Design the body of a robot's wrist joint; 8,000 are needed a year. Heights run along the joint axis from its crossing with the neck axis, positive toward the lid. The gear and its output, 70 mm across, run from -48.4 to their seat at -18.5, with eight M3 screws on a 64 circle. A shaft seal 22 across lies at -22.3 to -19.3, a ball bearing 26 across at -18 to -13, with its spring from -18.8. The motor's stator, 50 across, sits from -7.5 to 2.5 and must shed heat. A bearing plate, also piloted on 50, rests at 9.5, with three M3 studs on a 59 circle. The lid's rim crosses the axis at 28 and rises 18° toward the neck; its spigot needs a 74.6 bore, 5.4 deep. At 50.2 along the neck, the next link's 66 spigot enters 8.5, with eleven radial M3 threads 4.2 inside the face, at 30° steps with the gap toward the lid. A rubber ring 1.5 thick covers their screws, on a 74 collar 8 long. Wires pass from neck to lid. The joint bears 36 N m, dust and splashes.

Three openings on two crossing axes, many seats and 8,000 a year point to die casting in A380, with the seats turned afterwards. Each opening is cored from its own end, with 1.1° to 1.5° of draft and at least 0.4 mm of stock in the turned bores.

Strength doesn't set the walls: 36 N m about the joint axis bends the 4 mm neck wall at under 4 MPa, even between its screw holes. Casting does. Below the lid's rebate, the barrel's wall grows from about 2.6 mm to 3.5 mm at the floor.

The stator sits in a sleeve 2.5 mm thick at its top. A cored moat separates it from the outer wall, which avoids a thick lump of metal. Three webs bridge the moat at the bearing plate's studs and also lead heat outward. The floor is 6 mm thick at the gear's M3 screws, two diameters of thread.

A 24 mm wide window lets the wires through from the neck. A 6 mm blend rounds the corner between neck and barrel. Powder coating finishes the outside.

CAD program (CadQuery, mm):

```python
"""Small housing."""

import math
import cadquery as cq

DRILL_POINT = 0.3  # length of a drill's point over its diameter
LEAD = 0.5  # lead-in chamfer
EDGE = 0.3  # lead-in on thin walls
STOCK = 0.6  # on machined faces of die castings
GATE_STOCK = 3  # on the face that takes the gate
DRAFT, DEEP_DRAFT = math.tan(math.radians(1.5)), math.tan(math.radians(1.1))
PITCH = {3: 0.5}
CLEAR = {3: 3.4}

# The sizes of the joint. Its axis is z, from the output to the lid; its neck points along x.
r, neck_r, blend, mouth, neck, collar = 38.5, 37.5, 6, -48.4, 50.2, 8
rim, rim_slope, top, post_r, posts = 28, 18, 57, 29.5, (60, 180, 300)
# housing walls and seats
wall, floor, floor_t, sleeve_t, hub_r, window = 2.5, -18.5, 6, 2.5, 16, (24, -8, 26)
# size 14 strain wave gear and its crossed roller bearing
gear_r, race_r, screw, screws, outer_r = 35, 27.5, 3, 8, 32
# frameless motor and shaft
stator_r, stack_z, stack_l, coil_l = 25, -7.5, 10, 3.5
bearing_bore_r, bearing_r, bearing_w = 8.5, 13, 5  # 6803
seal_r, seal_w = 11, 3

PILOT_L = 1.5
WAVE_T = 0.8
floor_top = floor + floor_t
track_r = bearing_bore_r - 0.5
front_z = floor_top - 0.5 - bearing_w
wave_z = front_z - WAVE_T
seal_z = wave_z - LEAD - seal_w
hub_z = seal_z - 2
stack_top = stack_z + stack_l
plate_z = stack_top + coil_l + 2
sleeve_top = plate_z + PILOT_L
REBATE_WALL = 1.2
REBATE_L = 5.4
FLAT_RING_T = 1.5
SPIGOT_R = 33
SPIGOT_L = 8.5
RADIAL_Z = -4.2
RADIAL_SEAT = 1.8
SUNK_ANGLES, PLAIN_ANGLES = (0, 120, 240), (30, 60, 90, 150, 210, 270, 300, 330)
COLLAR_R = r - FLAT_RING_T
ALONG_X = cq.Location((0, 0, 0), (0, 1, 0), 90)
neck_seam = cq.Location((neck, 0, 0)) * ALONG_X


def spoke(angle, radius, z=0):
    return cq.Location((0, 0, 0), (0, 0, 1), angle) * cq.Location((radius, 0, z))


def around(count, start=0):
    return [start + 360 * k / count for k in range(count)]


def from_above(angles, radius, z):
    return [spoke(a, radius, z) for a in angles]


def from_below(angles, radius, z):
    return [spoke(a, radius, z) * cq.Location((0, 0, 0), (1, 0, 0), 180) for a in angles]


def from_outside(angles, radius, z):
    return [spoke(a, radius, z) * ALONG_X for a in angles]


def set_back(before, corner, after):
    """The two points at which a corner's chamfer leaves its sides."""
    tip = cq.Vector(*corner[:2])
    sides = [(cq.Vector(*other[:2]) - tip).normalized() for other in (before, after)]
    points = [tip + side * corner[2] for side in sides]
    return [(p.x, p.y) for p in points]


def with_neighbours(profile):
    return zip(profile[-1:] + profile[:-1], profile, profile[1:] + profile[:1])


def chamfered(profile):
    """The corners of a closed profile; a third value at a corner is its chamfer."""
    return [point for before, corner, after in with_neighbours(profile) for point in (set_back(before, corner, after) if corner[2:] else [corner])]


def turn(profile, at=cq.Location()):
    """Revolves a profile of (radius, z) about the z axis of at."""
    body = cq.Workplane("XZ").polyline(chamfered(profile)).close().revolve(360, (0, 0, 0), (0, 1, 0))
    return cq.Workplane(obj=body.val().moved(at))


def drills(places, *steps, sink=None):
    """Each hole runs down the z axis of its place in steps of (diameter, depth), and ends in the drill's point."""
    profile, z = [(0, EDGE)], EDGE
    if sink:
        profile.append((EDGE + sink / 2, EDGE))
        z = (steps[0][0] - sink) / 2
    for d, depth in steps:
        profile += [(d / 2, z), (d / 2, -depth)]
        z = -depth
    profile.append((0, z - DRILL_POINT * steps[-1][0]))
    bit = turn(profile).val()
    return cq.Compound.makeCompound([bit.moved(place) for place in places])


def tapped(places, d, depth):
    """The drill goes three pitches past the thread."""
    return drills(places, (d, depth), (d - PITCH[d], depth + 3 * PITCH[d]))


def sloped(z):
    """A plane through the joint's axis at z that rises toward the neck."""
    slope = math.radians(rim_slope)
    return cq.Plane((0, 0, z), (math.cos(slope), 0, math.sin(slope)), (-math.sin(slope), 0, math.cos(slope)))


def rebate_oval(lift, inset=0):
    """The drafted wall of the rebate that takes the lid; one slide casts it, and it is masked from the paint"""
    radius = r - REBATE_WALL + lift * DRAFT - inset
    return cq.Workplane(sloped(rim + lift)).ellipse(radius / math.cos(math.radians(rim_slope)), radius).val()


def housing_skin():
    """The outside of the casting: barrel, neck, their blend and the collar, with stock on the seam faces."""
    shoulder = neck - collar + STOCK
    collar_r = COLLAR_R + 0.2
    barrel = cq.Workplane("XY").cylinder(4 * r, r).rotate((0, 0, 0), (0, 0, 1), 180)
    branch = (
        cq.Workplane("XY")
        .cylinder(neck + r, neck_r, centered=(True, True, False))
        .rotate((0, 0, 0), (0, 1, 0), 90)
    )
    skin = barrel.union(branch)
    crotch = [e for e in skin.edges().vals() if e.geomType() not in ("LINE", "CIRCLE")]
    skin = skin.newObject(crotch).fillet(blend)
    for limit in (
        cq.Plane((shoulder, 0, 0), (0, 1, 0), (1, 0, 0)),
        cq.Plane((0, 0, mouth - GATE_STOCK), (1, 0, 0), (0, 0, -1)),
        sloped(rim),
    ):
        skin = skin.cut(cq.Workplane(limit).rect(8 * r, 8 * r).extrude(4 * r))
    return skin.union(turn([(0, STOCK - collar), (collar_r + collar * DRAFT, STOCK - collar), (collar_r, STOCK), (0, STOCK)], neck_seam))


def motor_room():
    """Cored from the lid end: the lid's rebate, the seats of stator, bearing and seal, and the ribbed moat round the stator's sleeve"""
    high = top + 5
    wall_r = r - wall + (high - r - 3) * DEEP_DRAFT
    sleeve_r, cast_top = stator_r + sleeve_t, sleeve_top + STOCK
    depth = cast_top - floor_top
    profile = [(0, high), (wall_r, high), (wall_r - (high - floor_top) * DEEP_DRAFT, floor_top, LEAD),
               (sleeve_r + depth * DRAFT, floor_top, 0.8), (sleeve_r, cast_top)]
    z = cast_top
    for seat_r, below in ((stator_r - STOCK, floor_top), (bearing_r - STOCK, wave_z + STOCK),
                          (seal_r - STOCK, seal_z + STOCK), (track_r + 0.8, hub_z)):
        profile += [(seat_r, z), (seat_r - (z - below) * DRAFT, below)]
        z = below
    ovals = [rebate_oval(-REBATE_L - wall, wall), rebate_oval(-REBATE_L), rebate_oval(-LEAD), rebate_oval(LEAD, -LEAD)]
    room = turn(profile + [(0, hub_z)]).union(cq.Workplane(obj=cq.Solid.makeLoft(ovals, True)))

    # screw bosses with their webs
    boss, web = 2.9 + depth * DRAFT, 1.2 + depth * DRAFT
    half = [(stator_r + 0.5 - post_r, boss), (1.5, boss), (3.6, web), (r - post_r, web)]
    rib = (
        cq.Workplane("XY")
        .polyline([(x, -y) for x, y in half] + half[::-1])
        .close()
        .extrude(depth + 1, taper=1.5)
        .val()
    )
    for place in from_above(posts, post_r, floor_top - 1):
        room = room.cut(cq.Workplane(obj=rib.moved(place)))
    return room


def gear_room():
    """Cored from the output end, round the hub of the front bearing"""
    low, seat, relief = mouth - GATE_STOCK - 1, floor - STOCK, floor + 2.5
    return turn([(0, low), (gear_r - 0.3, low), (gear_r - 0.3 - (seat - low) * DRAFT, seat), (race_r + 1, seat),
                 (race_r, relief, 0.8), (hub_r, relief, 0.8), (hub_r - 2, hub_z), (0, hub_z)])


def neck_room():
    """Cored from the neck down to the barrel's wall, with a window for the wires"""
    bore_r = SPIGOT_R - 0.4
    depth = neck - 0.45 * r
    width, low, high = window
    opening = (
        cq.Workplane(cq.Plane((r + 1, 0, (low + high) / 2), (0, 1, 0), (-1, 0, 0)))
        .sketch()
        .rect(width, high - low)
        .vertices()
        .fillet(8)
        .finalize()
        .extrude(8, taper=2)
    )
    return (
        turn([(0, 3), (bore_r, 3), (bore_r - depth * DRAFT, -depth), (0, -depth)], neck_seam)
        .cut(cq.Workplane("XY").cylinder(4 * r, r).rotate((0, 0, 0), (0, 0, 1), 180))
        .union(opening)
    )


def gear_seat():
    """The turned contour of the output end."""
    return [(r + 1, mouth), (gear_r, mouth, 0.8), (gear_r, floor), (race_r - 0.5, floor)]


def motor_seats():
    """The turned contour of the lid end."""
    return [(post_r + 4.2, sleeve_top), (stator_r, sleeve_top, LEAD), (stator_r, stack_z),
            (bearing_r + 2, stack_z), (bearing_r + 2, floor_top + 1.5), (bearing_r, floor_top - LEAD), (bearing_r, wave_z),
            (seal_r, wave_z, EDGE), (seal_r, seal_z), (track_r + 0.5, seal_z)]


def neck_contour():
    """The turned contour of the neck, from its outside inward."""
    return [(r + 4, -collar), (COLLAR_R, -collar), (COLLAR_R, 0), (SPIGOT_R, 0, LEAD), (SPIGOT_R, -SPIGOT_L - 0.5), (SPIGOT_R - 2, -SPIGOT_L - 0.5)]


def waste(contour, z):
    """Closes a turned contour toward the tool's side."""
    return [(contour[0][0], z), *contour, (contour[-1][0], z)]


def collar_places(angles):
    return [neck_seam * p for p in from_outside(angles, COLLAR_R, RADIAL_Z)]


casting = housing_skin().cut(motor_room()).cut(gear_room()).cut(neck_room())

result = (
    casting
    .cut(turn(waste(gear_seat(), mouth - 5)))
    .cut(turn(waste(motor_seats(), sleeve_top + 2)))
    .cut(turn(waste(neck_contour(), 5), neck_seam))
    .cut(tapped(from_below(around(screws), outer_r, floor), screw, floor_t + 1.8))
    .cut(tapped(from_above(posts, post_r, sleeve_top), 3, 7))
    .cut(drills(collar_places(PLAIN_ANGLES), (6, RADIAL_SEAT), (CLEAR[3], 5)))
    .cut(drills(collar_places(SUNK_ANGLES), (CLEAR[3], 5), sink=7.1))
)
```
